Inside a dolly's slotted beam, a plate has to lock a sliding carriage when one screw is tightened from above.

Datum is the screw's axis, on the beam's centre line. The beam has two downward lips, each 4 mm thick, with inner faces 71 mm apart. Side walls are 117 mm apart, narrowing to 97 mm between props at the beam's ends, where the plate enters. The M12 screw reaches 20 mm below the lips' edges.

The plate also ends the carriage's travel, by meeting a 10 mm stop screw whose axis is 500 mm from the beam's middle. The clamp screw must stop between 430 and 440 mm. Inward, the plate must not pass the carriage's end, 60 mm from the datum.

With the support overhanging, the screw pulls 6.7 kN. Nobody can reach in to hold the plate. Yearly need: 2,000.

The plate spans the two lips and is pulled in its middle. Each lip takes 3.4 kN at 37.5 mm from the screw. In 12 mm S355 that gives 126 N m on 2.6 cm³ beside the thread, or 49 MPa. Twelve millimetres is also one diameter of M12 thread, and leaves 8 mm of screw showing below.

It is 95 mm wide, so it enters between the props with 1 mm a side and reaches 8 mm past each lip. Its half-diagonal of about 75 mm is more than the 58.5 mm to a wall, so it cannot spin with the screw.

At 120 mm long it ends level with the carriage, and stops the clamp screw at 435 mm. With the thread in its middle it fits either way round. The outline is laser cut with 3 mm corners. The hole is drilled and tapped, then the plate is zinc plated.

CAD program (CadQuery, mm):

```python
"""Clamp plate."""

import cadquery as cq

CORNER_R = 3  # on the plate's four upright corners
BEAM_W = 125
BEAM_T = 4
PROP_W = 10
EYE_D = 12
CLAMP_L, CLAMP_W, CLAMP_T = 120, BEAM_W - 2 * (BEAM_T + PROP_W) - 2, 12  # it goes in between the props

plate = (
    cq.Workplane("XY")
    .rect(CLAMP_L, CLAMP_W)
    .extrude(-CLAMP_T)
    .edges("|Z")
    .fillet(CORNER_R)
    .faces(">Z")
    .workplane()
    .hole(EYE_D)  # tapped M12
)

result = plate
```
